Each pole of a magnetic bearing in a vacuum pump carries a copper coil. The coil needs an insulating former, on which it is wound and with which it is then pushed onto the pole. Distances are from the bearing's axis, along the pole.

- Pole: 5 mm wide, 15 mm high, sharp-edged, from 12.5 mm out to the core's back, which is a 51 mm bore.
- Coil: 3.2 mm thick on all sides, from 15 to 24.2 mm. It must be kept off the core's back.
- The finished coil may be 12.4 mm wide at most, or it cannot pass between its neighbours during fitting.
- It goes on by hand from the bore, without force.
- The former bears the tension of winding 0.4 mm wire.
- Service: vacuum, 75 °C, embedded in epoxy; low outgassing.
- 9,600 a year.

Width is scarce here. The pole and two thicknesses of coil take 5 + 2 × 3.2 = 11.4 mm of the 12.4 mm allowed, so clearance and insulation together may take 0.5 mm a side.

The former is a tube wound from polyimide film with a 0.25 mm wall. The film stands 75 °C and gives off little gas in vacuum. With 0.1 mm of play on each side the opening is 5.2 × 15.2 mm, and the finished coil comes to 12.1 mm. The inside corners have a radius of 0.2 mm, which still clears the pole's sharp edges.

The tube runs from 14.5 to 25.3 mm, so it stands out beyond the copper at both ends: 0.5 mm towards the bore and 1.1 mm towards the core's back. The longer end is the stop. The back is curved, and at the coil's edges it lies only 24.8 mm out, so a coil as long as the former would touch steel there.

The part in OpenSCAD (millimetres):

```openscad
// Magnet former.

$fn = 96;

POLE_W = 5;
FORMER_SPAN = [14.5, 25.3];
FORMER_T = 0.25;
FORMER_PLAY = 0.1;
MAGNET_CORE_H = 15;

module rounded_rectangle(w, h, r) {
    offset(r = r)
        square([w - 2 * r, h - 2 * r], center = true);
}

module pole_outline(core_h, off) {
    rounded_rectangle(POLE_W + 2 * off, core_h + 2 * off, off + FORMER_PLAY);
}

// A tube that stands this far off a pole along X.
module round_pole(core_h, span, inside, wall) {
    translate([span[0], 0, 0])
        rotate([90, 0, 90])
            linear_extrude(height = span[1] - span[0])
                difference() {
                    pole_outline(core_h, inside + wall);
                    pole_outline(core_h, inside);
                }
}

round_pole(MAGNET_CORE_H, FORMER_SPAN, FORMER_PLAY, FORMER_T);
```
